Shoulders and pelvis of a desktop robot need a tie at the front of the torso. It also carries a small circuit board. Datum: centre line, underside of the pelvis plate; x right, y back, z up.

- Pelvis plate: top at z = 1.5, clearance holes at (±7, -17.5). A rubber grommet centred at (0, -2) has a lip on top, 25 mm across and 2 mm high.
- Shoulder frame: inner faces at x = ±37, countersunk holes at y = -17, z = 59 and 67.
- Battery tray: flange face at y = -22, M2 threads at x = ±7, z = 25.7.
- Battery: a soft lithium pouch behind the frame, from z = 32.5 to 53.5, its front at y = -20.75. A 1 mm foam pad between them is glued to the frame.
- Circuit board in front, 1.6 mm thick, on 2 mm spacers: M2 x 5 screws at x = 0, z = 40 and 56. Its rear socket, 8.2 x 4.2, is at z = 63.5 and is plugged from behind.
- Hip servos and their clamp plates fill the space outside x = ±14.5 up to z = 27. Shoulder servos begin at z = 75. Between them, the heads of the neck servo's clamp screws hang down to z = 71.9, at x = ±8.
- Load: up to 0.7 N m sideways between pelvis and shoulders.
- Quantity: 100 a year.

The servos decide the outline. Between the hip servos only a stem fits, and at 24 mm wide it leaves 2.5 mm on each side. Above them the frame widens to the shoulder frame's legs and stops at z = 71, 4 mm under the shoulder servos but only 0.9 mm under the neck servo's clamp screws.

I bend it from 1.5 mm 5052-H32 sheet, since no tool pays at 100 a year. Two side flanges and a foot turn backward and are tapped M2, so every screw is driven from outside. The tray screws are countersunk to keep the front face flat behind the board. The lower board screw points at the battery: at M2 x 5 it ends 0.1 mm inside the sheet, and a longer one must not be fitted, since it would go into the foam toward the pouch.

In its own plane the stem is strong: with the countersinks taken out, 0.7 N m gives about 8 MPa. A 12 x 7 mm window lets the board's plug through, and two larger windows open the upper part.

The pelvis grommet sets the foot's length. Its lip reaches forward to y = -14.5, so the foot ends at y = -15 and clears it by 0.5 mm; a foot 1 mm longer would overlap the lip by 0.5 mm. Behind the foot's two threads, 1.5 mm of sheet is left.

The model, in build123d:

```python
"""Front frame. Ties shoulders to pelvis and carries the chest board."""

import math
from build123d import *

AXES = {"x": (1, 0, 0), "y": (0, 1, 0), "z": (0, 0, 1)}
BACK = (0, 1, 0)
UP = (0, 0, 1)
BOTH = (-1, 1)
T = 1.5  # brackets; the inside radius of every bend is one thickness
M2, M2_CLEAR, M2_SINK = 2, 2.4, 4.5  # a bracket's thread is only 0.75 d long, but strips at 900 N: above the screw's proof load of 640 N
FRAME_X = 38.5
FRAME_LOW = 55
FRONT_FRAME_Y, FRONT_FRAME_TOP, STEM = -23.5, 71, 12
FRONT_FLANGE_Y = -17
FLANGE_SCREWS_Z = (59, 67)
FRONT_FOOT_SCREWS = [(-7, -17.5), (7, -17.5)]
TRAY, TRAY_SCREWS = 31, [(-7, 25.7), (7, 25.7)]  # top of the battery tray
CHEST_BOARD_SCREWS = [(0, 40), (0, 56)]
CHEST_SOCKET_Z = 63.5


def plane(axis, at):
    """The plane square to an axis. Sketches on it read (y, z), (x, z) or (x, y)."""
    return {"x": Plane.YZ.offset(at), "y": Plane.XZ.offset(-at), "z": Plane.XY.offset(at)}[axis]


def outline(points):
    """A polygon; a third number rounds that corner."""
    with BuildSketch() as sketch:
        Polygon(*[p[:2] for p in points], align=None)
        for u, v, radius in [p for p in points if len(p) == 3 and p[2]]:
            fillet(sketch.vertices().sort_by_distance((u, v, 0))[0], radius)
    return sketch.sketch


def symmetric(half):
    """A polygon from its right half."""
    return outline(half + [(-p[0], *p[1:]) for p in reversed(half) if p[0]])


def rect(u0, u1, v0, v1, radius=0):
    return outline([(u0, v0, radius), (u1, v0, radius), (u1, v1, radius), (u0, v1, radius)])


def wall(axis, start, end, shape, mode=Mode.ADD):
    """Extrudes a sketch along an axis."""
    with BuildSketch(plane(axis, start)) as sketch:
        add(shape)
    extrude(sketch.sketch, amount=end - start, dir=AXES[axis], mode=mode)


def cut(axis, start, end, shape):
    wall(axis, start, end, shape, Mode.SUBTRACT)


def bend(corner, one, other, length, t=T):
    """A right-angle bend. The two walls run from its sharp outside corner, and begin 2 t from it."""
    one, other = Vector(one), Vector(other)
    with BuildSketch(Plane(Vector(corner) + (one + other) * 2 * t, x_dir=-one, z_dir=one.cross(other))) as section:
        Circle(2 * t)
        Circle(t, mode=Mode.SUBTRACT)
        Rectangle(2 * t, 2 * t, align=Align.MIN, mode=Mode.INTERSECT)
    extrude(section.sketch, amount=length / 2, both=True)


def point(axis, at, spot):
    u, v = spot
    return {"x": (at, u, v), "y": (u, at, v), "z": (u, v, at)}[axis]


def holes(axis, start, end, spots, d, sunk=False):
    """Holes from start to end along an axis, countersunk for M2 at start if sunk."""
    out = Vector(AXES[axis]) * math.copysign(1, start - end)
    with Locations(*[Plane(point(axis, start, spot), z_dir=out).location for spot in spots]):
        Cylinder(d / 2, abs(end - start), align=(Align.CENTER, Align.CENTER, Align.MAX), mode=Mode.SUBTRACT)
        if sunk:
            Cone(d / 2, M2_SINK / 2, (M2_SINK - d) / 2, align=(Align.CENTER, Align.CENTER, Align.MAX), mode=Mode.SUBTRACT)


def frame_flanges(face, way, screws_y):
    """The two tapped flanges by which a frame is screwed inside the shoulder frame's legs."""
    x, edge = FRAME_X - T, screws_y + way * 3.5
    for s in BOTH:
        bend((s * x, face, (FRAME_LOW + FRONT_FRAME_TOP) / 2), (-s, 0, 0), (0, way, 0), FRONT_FRAME_TOP - FRAME_LOW)
        wall("x", s * (x - T), s * x, outline([(face + way * 2 * T, FRAME_LOW), (edge, FRAME_LOW, 1), (edge, FRONT_FRAME_TOP, 1), (face + way * 2 * T, FRONT_FRAME_TOP)]))
        holes("x", s * x, s * (x - T), [(screws_y, z) for z in FLANGE_SCREWS_Z], M2)


y, flat = FRONT_FRAME_Y, FRAME_X - 3 * T
with BuildPart() as frame:
    wall("y", y, y + T, symmetric([(STEM, 3 * T), (STEM, TRAY, 3), (flat - 4, FRAME_LOW, 3), (flat, FRAME_LOW), (flat, FRONT_FRAME_TOP)]))
    cut("y", y, y + T, rect(-6, 6, CHEST_SOCKET_Z - 3.5, CHEST_SOCKET_Z + 3.5, 1))
    for s in BOTH:
        cut("y", y, y + T, rect(s * 12, s * 28, FRAME_LOW + 2, FRONT_FRAME_TOP - 4, 3))
    holes("y", y, y + T, CHEST_BOARD_SCREWS, M2)
    holes("y", y, y + T, TRAY_SCREWS, M2_CLEAR, sunk=True)
    frame_flanges(y, 1, FRONT_FLANGE_Y)
    bend((0, y, T), BACK, UP, 2 * STEM)
    wall("z", T, 2 * T, symmetric([(STEM, y + 2 * T), (STEM, y + 8.5, 1)]))  # ends 0.5 short of the pelvis grommet's lip
    holes("z", T, 2 * T, FRONT_FOOT_SCREWS, M2)

result = frame.part
```
